Design the cushion between a patient's calf and the steel plate of a knee exercise lever.

- The plate is flat, 172 mm across the leg and 126 mm along it. The cushion is glued to it.
- The leg's axis runs 79 mm above the plate, along its middle. Calves are taken as 120 mm across.
- A strap 100 mm wide rises from the plate at 70 mm on each side of the middle, passes close by the cushion and closes over the shin. Inside it lies a shin pad 10 mm thick, whose two ends stop 59.3 mm above the plate, 60 to 70 mm from the middle.
- The leg presses with up to 2.7 kN in short efforts, and must not roll sideways.
- It touches bare, sweating skin and is wiped with disinfectant after every patient.
- 300 a year are needed, plus replacements, since this part wears.

Skin and disinfectant rule out an open foam with a sewn cover, whose seams would soak. I mould the pad in self-skinning foam, so the closed surface comes with the shape. The sides have 3 degrees of draft to leave the mould.

Its foot is 140 × 126 mm, which fills the space between the strap's two runs and covers the plate's full length. The hollow follows a circle 114 mm across, 6 mm less than the calf. Its sides end 20 mm below the leg's axis, where it is 107 mm wide before rounding, so the calf first rests on the two rims, and the foam grips only once the strap draws the leg in. At the middle 22 mm of foam lies over the steel. The sides rise to 59 mm and cradle the leg against rolling. At full effort the pressure is about 2,700 / (107 × 126) = 0.20 MPa, and whether the foam still cushions there needs a trial. The rims are rounded with radii of 6 to 10 mm.

The model, in build123d:

```python
"""Calf pad."""

from functools import cache
from build123d import *

Y = Vector(0, 1, 0)
Z = Vector(0, 0, 1)
SQUARE = 25.4
OFFSET_L = 98
CUFF_R = 60
CUFF_W = 100
CUFF_PAD_T = 10
CUSHION_DRAFT = 3


def place(origin, z=Z, x=None):
    """The place whose z axis, and x axis if given, point those ways."""
    return Location(Plane(origin, z_dir=z) if x is None else Plane(origin, x_dir=x, z_dir=z))


def pin(points, way, d, length, mode=Mode.ADD):
    """Cylinders that start at the points and run along way."""
    with Locations(*[place(p, way) for p in points]):
        Cylinder(d / 2, length, align=(Align.CENTER, Align.CENTER, Align.MIN), mode=mode)


def hole(points, way, d, depth):
    pin(points, way, d, depth, Mode.SUBTRACT)


BRACKET_T = 6
BRACKET_Y = OFFSET_L - SQUARE / 2 - BRACKET_T
STRAP_R = CUFF_R + CUFF_PAD_T


@cache
def make_calf_pad():
    """Self-skinned foam, hollowed to the calf."""
    with BuildPart() as part:
        with BuildSketch():
            RectangleRounded(2 * STRAP_R, CUFF_W + 26, 16)
        extrude(amount=59, taper=CUSHION_DRAFT)
        hole([(0, -CUFF_W, BRACKET_Y)], Y, 2 * CUFF_R - 6, 2 * CUFF_W)
        fillet([e for e in part.edges().filter_by(Axis.Y) if e.center().Z > 58 and abs(e.center().X) < 55], 10)
        fillet([e for e in part.edges() if e.center().Z > 23 and e.bounding_box().min.Z > 23 and not (e.length > 100 and abs(e.center().X) < 60 and e.geom_type == GeomType.LINE)], 6)
    return part.part


result = make_calf_pad()
```
